Two sets of bearings on one shaft must be held apart, and their inner rings clamped through this piece by a lock nut.

Requirements:
- Distance between the bearings' faces: 41.36 mm.
- Shaft: 17 mm, turning with the piece at up to 6,000 rpm. At assembly it comes in last, from the upper end, tip first; the tip is 12 mm, with a square step to 15 and then a cone to 17.
- Upper bearing: inner ring 21.2 outside, stationary outer ring 21.7 inside.
- Lower bearing: inner ring about 21.5 outside.
- Surrounding bore: 27 mm, stationary. Before the shaft arrives, nothing else holds the piece upright.
- It runs in grease, and 240 are needed a year.

The upper bearing leaves only 0.25 mm between its rings, so the ends of the sleeve must stay under 21.2. They are 21 in diameter for 3 mm at each end and touch inner rings only.

Between them the sleeve swells to 26. In the 27 mm bore it can then shift by no more than 0.5 mm before the shaft is in, and the shaft's cone picks it up and centres it. A sleeve of 21 all along could lie 3 mm off centre, and the shaft's step from 12 to 15 would catch on its end. Once running, it clears the bore by 0.5.

The bore is 17.1, a free fit on the shaft, with a 0.5 chamfer at the upper end where the shaft enters.

It carries clamping force only, so C45, turned from bar, is enough. Length and parallel ends matter most: a skewed face would tilt the bearing rings.

The model, in CadQuery:

```python
"""Spacer sleeve."""

import cadquery as cq
from math import sqrt

NECK_Z = 101
SPINDLE_X, SPINDLE_Z = 27, 26
MODULE = 1.5
TEETH = 26
HUB_END = 34.5
LAY_Z = SPINDLE_Z + sqrt((MODULE * TEETH) ** 2 - SPINDLE_X**2)
INPUT_BEARING = (15, 35, 11)
SHIM_T = 2
FLANGE_T = 10
FACE_Z = NECK_Z + FLANGE_T
APEX = LAY_Z - FACE_Z
INPUT_PAIR_Z = APEX + HUB_END + SHIM_T
INPUT_PAIR_TOP = INPUT_PAIR_Z + 2 * INPUT_BEARING[2]
TOP_BEARING_Z = 43
SLEEVE_BORE = 17.1
SLEEVE_D = 26
SLEEVE_END = (21, 3)
SLEEVE_L = TOP_BEARING_Z - INPUT_PAIR_TOP

body = (
    cq.Workplane("XY", origin=(0, 0, SLEEVE_END[1]))
    .circle(SLEEVE_D / 2)
    .extrude(SLEEVE_L - 2 * SLEEVE_END[1])
    .faces(">Z")
    .edges()
    .chamfer(0.5)
)

sleeve = (
    cq.Workplane("XY")
    .circle(SLEEVE_END[0] / 2)
    .extrude(SLEEVE_L)
    .faces(">Z")
    .edges()
    .chamfer(0.3)
    .union(body)
    .faces(">Z")
    .workplane()
    .hole(SLEEVE_BORE)
    .faces(">Z")
    .edges(cq.selectors.RadiusNthSelector(0))
    .chamfer(0.5)
)

result = sleeve
```
